The pin carries 32 A at 250 V AC from a charging connector into a car's 6 mm² stranded copper core, with 5,000 matings. We use 40,000 a year.

Count from the step in the housing that stops it, forward positive. The connector's socket needs a 6 mm pin with its tip at +27.5 mm. The pin passes a 6.2 mm hole ahead of the step. Behind the step is an 8.3 mm bore, 6 mm deep, where a 6 × 1.5 O-ring on the pin keeps water from the core. A plastic tube of 6.0 mm bore, reaching from −6.3 to −18.5 mm, blocks the way back; the core's joint must stay inside it.

Plugging pushes rearward with up to 100 N. A little end float is wanted, so the pin can find its socket.

Current settles the material. The joint's barrel must fit a 6.0 mm tube, so I make it 5.6 mm outside and 3.6 mm inside: 14.5 mm² of copper round a 6 mm² core. In brass, with about 28% of copper's conductivity, it would equal only 4 mm². The pin is therefore turned from copper bar and silvered for the matings.

The collar is 8.1 mm across and 6 mm long, which gives 0.3 mm of float between step and tube. Its groove is 2 mm wide and goes down to 6 mm. In the 8.3 mm bore, the O-ring has 1.15 mm of room and is squeezed 23%.

The nose has a 2.4 mm radius to enter the socket. The crimp bore is 9 mm deep in an 11 mm barrel, which ends at −17 mm, inside the tube. A 1.5 mm cross hole near the bore's floor lets plating fluid out.

The model, in OpenSCAD:

```openscad
// Power pin.

$fn = 96;

WALL = 2.5;
FACE_Z = 8;
WELL_L = 29;
PIN_SETBACK = 4;
PIN = 6;
GROOVE = 2;
SEAT = 8.3;
PLAY = 0.2;
BARREL = 5.6;
BARREL_L = 11;
BORE = 3.6;
BORE_L = 9;
VENT = 1.5;
PIN_COLLAR_L = 6;
PIN_CHAMFER = 0.2;
PIN_ROOT = 0.2;
DRILL_POINT = 118;
PIN_NOSE = 0.4;  // the nose's radius as a share of the pin's diameter
STEP_Z = FACE_Z - WELL_L - WALL;

r = PIN / 2;
collar = (SEAT - PLAY) / 2;
barrel = BARREL / 2;
c = PIN_CHAMFER;
tip = FACE_Z - PIN_SETBACK - STEP_Z;
end = -PIN_COLLAR_L - BARREL_L;
land = (PIN_COLLAR_L - GROOVE) / 2;
bore = BORE / 2;
floor_z = end + BORE_L;
nose = PIN_NOSE * PIN;

// Points of an arc about a centre, from angle a to angle b.
function arc(centre, radius, a, b, steps) =
    [for (i = [0:steps])
        let (t = a + (b - a) * i / steps)
        centre + radius * [cos(t), sin(t)]];

// Half section in (r, z).
module profile() {
    polygon(concat(
        [[0, tip]],
        arc([r - nose, tip - nose], nose, 90, 0, 24),
        arc([r + PIN_ROOT, PIN_ROOT], PIN_ROOT, 180, 270, 6),
        [
            [collar - c, 0],
            [collar, -c],
            [collar, -land],
            [r, -land],
            [r, land - PIN_COLLAR_L],
            [collar, land - PIN_COLLAR_L],
            [collar, c - PIN_COLLAR_L],
            [collar - c, -PIN_COLLAR_L]
        ],
        arc([barrel + PIN_ROOT, -PIN_COLLAR_L - PIN_ROOT], PIN_ROOT, 90, 180, 6),
        [
            [barrel, end + c],
            [barrel - c, end],
            [bore + c, end],
            [bore, end + c],
            [bore, floor_z],
            [0, floor_z + bore / tan(DRILL_POINT / 2)]
        ]
    ));
}

module pin() {
    difference() {
        rotate_extrude() profile();

        // Vent through one side of the barrel
        translate([0, 0, floor_z - VENT])
            rotate([90, 0, 0])
                cylinder(d = VENT, h = BARREL);
    }
}

pin();
```
